Inside an LC plug, this part carries a ceramic ferrule, 1.249 mm by 6.4 mm, whose tip stands 1.8 mm in front of the housing's nose. Behind the nose, the housing offers a 3.1 mm bore, then a conical seat at 30° to the axis, 2.1 mm across at 3.4 mm, opening into a hexagonal socket 2.8 mm across flats. A spring, 2.35 mm outside and 1.65 mm inside, pushes forward from 5.4 mm with 4.5 N. When mated, ferrule and carrier move back; a fixed face with a 2.6 mm hole must stop them at 6.5 mm. The ferrule may not turn. A 0.9 mm buffered fibre is potted in the part, and a PTFE tube of 1.25 mm bore stretches over its back end. 400,000 a year.

Concentric seat and cone matter most, so this is turned brass C360, with face, cone and ferrule seat cut in one grip.

Starting from hexagon bar 2.7 mm across flats gives the anti-turn shape free, with 0.1 mm of play in the socket. The 30° cone starts at 1.8 mm and centres the part whenever it is pushed home. The hexagon ends 2.25 mm from the front, where the spring bears. That leaves 1.1 mm of travel, and the hexagon's corners, 3.1 mm across, overlap the stop's hole.

The ferrule is pressed 1.45 mm deep into a 1.225 mm seat. Behind it a 1.0 mm bore, 4.55 mm long, takes buffer and epoxy. The tail is 1.3 mm across, so it passes inside the spring and stretches the 1.25 mm tube. Lead-ins at both ends of the bore guide ferrule and fibre.

The model, in FreeCAD:

```python
"""LC barrel.

Its origin is on the axis at its front, which lies 3.15 mm behind the housing's nose when the cone is on its seat; +Z runs back.
"""

import FreeCAD as App
import Part
from FreeCAD import Vector
from math import cos, radians, sin, tan

BUFFER_BORE = 1.0
LEAD = 0.1
TAIL_D = 1.3
LC_FERRULE_L = 6.4
LC_TIP = 1.8
BARREL_AT, BARREL_AF, BARREL_FLANGE, BARREL_TIP_D, BARREL_SEAT_D, CONE = 3.15, 2.7, 2.25, 1.8, 1.225, 30
BARREL_L = 6.0
BARREL_SEAT = LC_FERRULE_L - LC_TIP - BARREL_AT


def spin(outline):
    """Revolves an outline, closed on the axis, about Z."""
    points = [(0, outline[0][1]), *outline, (0, outline[-1][1])]
    points = [Vector(d / 2, 0, z) for d, z in points]
    face = Part.Face(Part.makePolygon(points + points[:1]))
    return face.revolve(Vector(0, 0, 0), Vector(0, 0, 1), 360)


def tail(start, end):
    """The end of a ferrule holder's outline, which takes the guide tube."""
    return [(TAIL_D, start), (TAIL_D, end - 2 * LEAD), (TAIL_D - LEAD, end)]


def holder_bore(seat_d, seat, length):
    """The ferrule's seat and the buffer's bore, each with a lead-in."""
    return spin([(seat_d + LEAD, 0), (seat_d, LEAD), (seat_d, seat), (BUFFER_BORE, seat), (BUFFER_BORE, length - LEAD / 2), (BUFFER_BORE + LEAD, length)])


def cone_at(d):
    """How far behind its front the barrel's cone reaches a diameter."""
    return (d - BARREL_TIP_D) / 2 / tan(radians(CONE))


BARREL_D = BARREL_AF + 0.5
BARREL = [(BARREL_TIP_D, 0), (BARREL_D, cone_at(BARREL_D)), (BARREL_D, BARREL_FLANGE), *tail(BARREL_FLANGE, BARREL_L)]

corner_r = BARREL_AF / 2 / cos(radians(30))
corners = [Vector(corner_r * cos(radians(a)), corner_r * sin(radians(a)), 0) for a in range(0, 360, 60)]
hexagon = Part.Face(Part.makePolygon(corners + corners[:1])).extrude(Vector(0, 0, BARREL_L))

result = spin(BARREL).common(hexagon).cut(holder_bore(BARREL_SEAT_D, BARREL_SEAT, BARREL_L))
Part.show(result)
```
